Datum: knuckle axis of a robot finger, at its middle; z along the first link, x toward the gripping side, mm.
- Covers the back half of the first link, so that nothing gets caught in the tendons. It should also shield the back of the knuckle, as far as the finger's swing from -20 to 90 degrees allows.
- The link's flanks are at y ±10.6 and its back is at x -8.8. The next joint is at z 55.
- The knuckle's fixed cheeks are 15.4 across, at y 8 to 10.6 on each side. Fixed ledges between them lie 11.7 below the axis, at x 4.5 to 8.5. The link's two heels, at y 4.9 to 7.7, reach 14 below the axis, and their backs are at x -2.6.
- Tendons run within y ±3.5 round the knuckle, on pulleys 17 across. Two of them come up to it from behind at 32 degrees, on a line that passes under the axis, 8 from it.
- The next link's root, 15.4 wide and 14.6 across, turns at z 55 from -5 to 90 degrees.
- Removed by hand without tools; 100 needed a year.

This is a thin channel that snaps over the link. It has walls of 1.2 to 1.3 mm, is 24 mm wide outside, and its back lies at x -11.6 with chamfered edges.

At the knuckle a circle of 8.1 mm radius is cut away, which clears the fixed cheeks by 0.4 mm at every angle. Two lips, 2.2 mm thick, carry the back on round the joint through 80 degrees. They end 9.3 mm below the axis, 0.35 mm behind the link's heels. Alone they would close only 4.6 mm of the 16 mm between the cheeks, and leave the tendons open in a slot of 9.8 mm, more than the swing calls for. A wall 1.2 mm thick, flush with their outside, therefore closes the slot through their first 50 degrees. Behind a straight finger, lips and wall cover 14.4 mm of the 16 mm, down to 7.2 mm below the axis; as it bends, they rise with it and the gap opens below them. With the finger at -20 degrees, that wall clears the pulleys by 1 mm and the tendons that come from behind by 2.3 mm. Carried on to the lips' ends it would run into those tendons, so the slot stays open there. At the far end the channel closes in a quarter-round crown, opened 16 mm wide for the next link's root.

Four small barbs, at z 15.5 and 35 on both flanks, snap into pockets in the link. Their 45 degree faces let the cover pull off by hand. It is printed in PA12, standing on end, so that the flanks flex along the layers and not across them.

CAD program (build123d, mm):

```python
"""Proximal back cover."""

from collections import namedtuple
from functools import cache
from build123d import *

PROXIMAL = 55
GAP = 0.3  # between printed faces that move
CHEEK_R = 7.7
ROOT_Y = 7.7
CHANNEL_Y = 4.9
PROXIMAL_Y = 10.6
Skin = namedtuple("Skin", "half crease top flat")  # a cover's section: flank at y = half up to x = crease, back at x = top
PROXIMAL_SKIN = {1: Skin(12, 7.7, 11.2, 7.5), -1: Skin(12, 7.7, 11.6, 7.5)}
COVER_ROUND, CROWN_DROP, LIP_T = 1.2, 1.5, 2.2
COVER_WALL = 1.2
LIP_SLIT = CHANNEL_Y
PROXIMAL_SLOT = (3.4, 1.7)
Barbs = namedtuple("Barbs", "places height")
BARB_L = 4
PROXIMAL_BARBS = Barbs((15.5, 35), 0.55)
SIDES = (1, -1)
CUT = Mode.SUBTRACT


def block(x, y, z, mode=Mode.ADD):
    """A box between two values along each axis; a single number is a half width."""
    low, high = zip(*(sorted(v) if isinstance(v, tuple) else (-v, v) for v in (x, y, z)))
    with Locations(low):
        Box(*(b - a for a, b in zip(low, high)), align=Align.MIN, mode=mode)


def outline(points, plane=Plane.XZ, discs=(), rounds=None):
    """A polygon, with discs (x, y, radius) added and corners {index: radius} rounded."""
    with BuildSketch(plane) as sketch:
        if points:
            Polygon(*points, align=None)
        for k, radius in (rounds or {}).items():
            fillet(sketch.vertices().sort_by_distance((*points[k], 0))[0], radius)
        for x, y, radius in discs:
            with Locations((x, y)):
                Circle(radius)
    return sketch.sketch


def mirrored(points):
    """The whole of a symmetric polygon from its right half."""
    return [*points, *((-x, y) for x, y in reversed(points))]


def across(sketch, y0, y1, mode=Mode.ADD):
    """Extrudes a side view between y0 and y1 on both flanks; y0 = 0 goes right through."""
    for a, b in ((-y1, y1),) if y0 == 0 else ((y0, y1), (-y1, -y0)):
        extrude(Pos(0, a, 0) * sketch, b - a, dir=(0, 1, 0), mode=mode)


def disc(x, z, radius):
    return outline([], discs=[(x, z, radius)])


def inside(skin, wall=COVER_WALL):
    return Skin(skin.half - wall - 0.1, skin.crease - 0.45 * wall, skin.top - wall, skin.flat - 0.45 * wall)


def skin_section(side, skin, z, radius=0.0, edge=0.0):
    half = [(edge, skin.half), (skin.crease, skin.half), (skin.top, skin.flat)]
    points = [(side * x, y) for x, y in [*half, *((x, -y) for x, y in reversed(half))]]
    return outline(points, Plane.XY.offset(z), rounds={k: radius for k in (1, 2, 3, 4) if radius})


def barbs(side, size, flank, edge, mode=Mode.ADD):
    """The covers' barbs, or cut, their pockets in a link whose flank lies at y = flank. They go on over 30 degrees or less, and pull off over 45."""
    play, tip = 0.1 * (mode == CUT), flank + 0.1 - size.height
    wedge = [(edge + 0.1 - 2 * play, flank + 0.1), (edge + 1.05 - 2 * play, tip - play), (edge + 1.3, tip - play), (edge + 1.3 + size.height + play, flank + 0.1)]
    for s in SIDES:
        for z in size.places:
            section = outline([(side * (x + play / 2), s * y) for x, y in wedge], Plane.XY.offset(z - BARB_L / 2 - 2 * play))
            extrude(section, BARB_L + 4 * play, dir=(0, 0, 1), mode=mode)


def cover_blank(side, skin, length, start, slot, next_root):
    """A finger cover: a chamfered channel that closes in a crown over the next joint, and leaves a stripe of the link bare."""
    end = length - CROWN_DROP
    with BuildPart() as cover:
        extrude(skin_section(side, skin, start, COVER_ROUND), end - start)
        revolve(skin_section(side, skin, end, COVER_ROUND), Axis((0, 0, end), (0, -side, 0)), 90)
        extrude(skin_section(side, inside(skin), start), end - start, mode=CUT)
        across(disc(0, end, skin.crease - 0.6), 0, inside(skin).half, CUT)
        block(15, next_root + GAP, (end, end + 15), CUT)
        stripe = mirrored([(slot[0], start), (slot[0], length), (slot[1], length), (slot[1], length + 15)])
        across(outline(stripe, discs=[(0, length, slot[0] + 0.2)]), 0, skin.half, CUT)
    return cover.part


def skirt(side, skin, z, radius, angle, width, rib, slit=LIP_SLIT):
    """Two lips that carry a cover's back round its own joint, on either side of the wires; a rib runs out from each inside the cover."""
    inner, wall = skin.top - LIP_T, skin.top - COVER_WALL
    for s in SIDES:
        section = [(side * x, s * y) for x, y in ((inner, LIP_SLIT), (skin.top, LIP_SLIT), (skin.top, width), (inner, width))]
        revolve(outline(section, Plane.XY.offset(z)), Axis((side * (skin.top - radius), 0, z), (0, side, 0)), angle)
    taper = [(inner, z), (wall + 0.3, z), (wall + 0.3, z + rib), (wall, z + rib), (inner, z + rib - 8)]
    across(outline([(side * x, height) for x, height in taper]), slit, width)


@cache
def make_proximal_back_cover():
    """Clears the knuckle's cheeks, and curls round the knuckle."""
    skin = PROXIMAL_SKIN[-1]
    with BuildPart() as cover:
        add(cover_blank(-1, skin, PROXIMAL, 0.5, PROXIMAL_SLOT, ROOT_Y))
        across(disc(0, 0, CHEEK_R + 0.4), 0, skin.half, CUT)
        skirt(-1, skin, 0.5, 10, 80, skin.flat - 0.3, 15)
        # a wall closes the slot between the lips, and ends short of the wires that come from behind
        back, inner = -skin.top, COVER_WALL - skin.top
        wall = outline([(back, -LIP_SLIT), (inner, -LIP_SLIT), (inner, LIP_SLIT), (back, LIP_SLIT)], Plane.XY.offset(0.5))
        revolve(wall, Axis((back + 10, 0, 0.5), (0, -1, 0)), 50)
        barbs(-1, PROXIMAL_BARBS, PROXIMAL_Y, PROXIMAL_SLOT[0])
    return cover.part


result = make_proximal_back_cover()
```
